This plate carries a tabletop water-powered digger arm and its hand controls, within 300 × 140 mm. Positions are from the middle of the front edge, x right and y back.

Three 2.5 mm walls are halved 6 mm into the front edge at x 0 and ±57. Four syringe flanges, 1.5 mm thick and rounding off from 10 mm wide at the top face to a tip 2.5 mm lower, stand in it at x ±14.75 and ±44.25, y 4.5, each pushing back with 16 N. A cross plate has 10 mm tabs at x ±29.5, y 28.25. Feet have 8 mm tabs at x ±57, y 236 and 251.

M3 pivots stand at (0, 234), pulling up to 60 N, and at (27.5, 162). An 8 × 2.5 mm stop peg stands at (−14.0, 246.1), its thickness pointing at the first pivot. A 5.6 mm screw head above (26.7, 247.6) must be reached from below. Indoors, with water drips; 20,000 a year.

Nearly everything here is a position, so the base is one flat sheet with all its joints cut in a single pass: 2.5 mm plywood, laser cut, 125 × 270 mm with 2.5 mm corners. No joint then depends on measuring by the builder.

Slots for wooden tabs are 2.75 mm wide, to accept sheet that varies by 0.2 mm, and 0.04 mm shorter than the tab, so that it grips while the glue sets. The flange slots are 1.8 mm wide for a 1.5 mm flange. A push of 16 N on the rounded tip's 18 mm² is 0.9 MPa.

Both pivots get 3.2 mm holes. Under the swing screw's 5.6 mm head, 60 N on 16.6 mm² presses with 3.6 MPa, which plywood carries across its face. A 7 mm hole lets a driver reach the hidden screw and lets its head pass, so that the screw can be drawn out downwards.

The model, in CadQuery:

```python
"""Base."""

from math import cos, radians, sin
import cadquery as cq

PLY = 2.5  # basswood model plywood, within 0.2
PLAY = 0.25  # of the sheet's thickness in a slot
SLOT = PLY + PLAY
GRIP = 0.04  # a slot is so much shorter than its tab: a push fit that holds each plate while its glue sets
TAB = 10
SHORT_TAB = 8
PIN_HOLE = 3.2  # an M3 screw runs in it
DRIVER_HOLE = 7  # to reach and draw out the hidden screw, which is the turning arm's crank pin
WEB_SLOT = 1.8  # takes a syringe's flange or thumb disc
BASE_W, BASE_L, BASE_CORNER = 125, 270, 2.5
FOOT_Y = 243.5
FOOT_TAB_PITCH = 15
WALL_PITCH = 57
WALL_D = 27
WALL_NOTCH = 6
CONTROL_PITCH, CONTROL_Y, CONTROL_SLOT = 29.5, 4.5, 15.5
BARREL_PLATE_Y = WALL_D + PLY / 2
TRAVEL = dict(  # each joint's end angles in degrees, from its control drawn back to pushed home; only the swing's are used here
    bucket=(30, -62),
    stick=(52, -2),
    boom=(-19, 24),
    swing=(-65, 5),  # both ends at the stop peg
)
SWING_Y = 234
PEG_R = 18.5
PEG_W = 8
CRANK_R = 30
CRANK_ANGLE = -142
BRACKET_AT = (27.5, 162)  # the second pivot
HEADING = 169
PEG_ANGLE = HEADING + sum(TRAVEL["swing"]) / 2  # under the arm at the middle of its swing


def polar(r, angle):
    """A place about the swing's pivot."""
    return (r * cos(radians(angle)), SWING_Y + r * sin(radians(angle)))


def row(pitch, count, y=0):
    """Evenly spaced places along x, about the middle."""
    return [((k - (count - 1) / 2) * pitch, y) for k in range(count)]


foot_slots = row(2 * WALL_PITCH, 2, FOOT_Y - FOOT_TAB_PITCH / 2) + row(
    2 * WALL_PITCH, 2, FOOT_Y + FOOT_TAB_PITCH / 2
)

outline = (
    cq.Sketch()
    .push([(0, BASE_L / 2)])
    .rect(BASE_W, BASE_L)
    .reset()
    .vertices()
    .fillet(BASE_CORNER)
    .reset()
    .push(row(WALL_PITCH, 3, WALL_NOTCH / 2))
    .rect(SLOT, WALL_NOTCH, mode="s")
    .reset()
    .push(row(CONTROL_PITCH, 4, CONTROL_Y))
    .rect(CONTROL_SLOT, WEB_SLOT, mode="s")
    .reset()
    .push(row(2 * CONTROL_PITCH, 2, BARREL_PLATE_Y))
    .rect(TAB - GRIP, SLOT, mode="s")
    .reset()
    .push(foot_slots)
    .rect(SLOT, SHORT_TAB - GRIP, mode="s")
    .reset()
    .push([polar(PEG_R, PEG_ANGLE)])
    .rect(SLOT, PEG_W - GRIP, angle=PEG_ANGLE, mode="s")
    .reset()
    .push([(0, SWING_Y), BRACKET_AT])
    .circle(PIN_HOLE / 2, mode="s")
    .reset()
    .push([polar(CRANK_R, HEADING + CRANK_ANGLE)])
    .circle(DRIVER_HOLE / 2, mode="s")
    .reset()
)

result = cq.Workplane("XY").placeSketch(outline).extrude(PLY)
```
